A sheet metal hood covers the upright of a tilting arm. Its rear end needs a closing panel, against dust and spatter. Heights are from the tilt axis.

- The hood's folded wall is 1.9 mm sheet. Inside, its half width is 231.5 mm from -19 to +31 mm, 242 mm from +59 to +297 mm, then slopes in to 97 mm at +443 mm. Its inner corners have a 3 mm radius.
- The panel is welded inside the wall, flush with its rear edge. The arm's rear face begins 3 mm in front of that edge.
- A round hub, 344 mm in diameter and centred on the tilt axis, passes through the panel's plane. It turns with the hood.
- The hood must lift off upward while arm and hub stay in place.
- No load beyond the hood's own weight.
- 60 a year.

Lifting the hood off over a fixed hub rules out a closed hole. The panel therefore has an arch: a 356 mm circle on the tilt axis, open straight down at full width. It leaves 6 mm round the hub, enough to lower the hood by hand without touching, and covers the rest of the end.

The sheet is 1.9 mm DC01, the same as the wall, so both weld without burning through and take the same powder coat. It leaves 1.1 mm to the arm's rear face. A 3 mm plate would touch it.

The outline follows the inside of the wall. Its corners are rounded to 4.9 mm, a little more than the folds, so the panel seats on the flats and does not ride up on the radii.

Everything is flat, so laser cutting makes the whole part. Welded in, it also holds the folded wall to its shape.

CAD program (OpenSCAD, mm):

```openscad
// Hood back. x runs across the hood from its middle, y is the height above the floor, with the tilt axis at y = 905; z = 0 is the rear face.

$fn = 360;

T2 = 1.9;
COVER_PLAY = 1.5;
AXIS_Z = 905;
ARM_HALF = 230;
ARM_WIDE = ARM_HALF + COVER_PLAY;
HOOD_SECTION = [[ARM_WIDE, 886], [ARM_WIDE, 936], [242, 964], [242, 1202], [97, 1348]];
HOOD_R = 3;
HOOD_ARCH = 178;
eps = 1;

// A half section, mirrored about the mid-plane.
function both_sides(half) = concat(
    half,
    [for (i = [len(half) - 1 : -1 : 0]) [-half[i][0], half[i][1]]]
);

// Rounds the inner corners, then the outer ones.
module rounded(r) {
    offset(r = r) offset(delta = -r)
        offset(r = -r) offset(delta = r)
            children();
}

// The area within the hood's section; the two corners at its foot stay sharp.
module hood_outline(half, r) {
    foot = half[0];
    difference() {
        rounded(r)
            polygon(both_sides(concat([[foot[0], foot[1] - 2 * r]], half)));
        translate([-foot[0] - eps, foot[1] - 3 * r])
            square([2 * (foot[0] + eps), 3 * r]);
    }
}

linear_extrude(T2)
    difference() {
        hood_outline(HOOD_SECTION, HOOD_R + T2);
        // the arch that drops over the hub
        translate([-HOOD_ARCH, 0])
            square([2 * HOOD_ARCH, AXIS_Z]);
        translate([0, AXIS_Z])
            circle(HOOD_ARCH);
    }
```
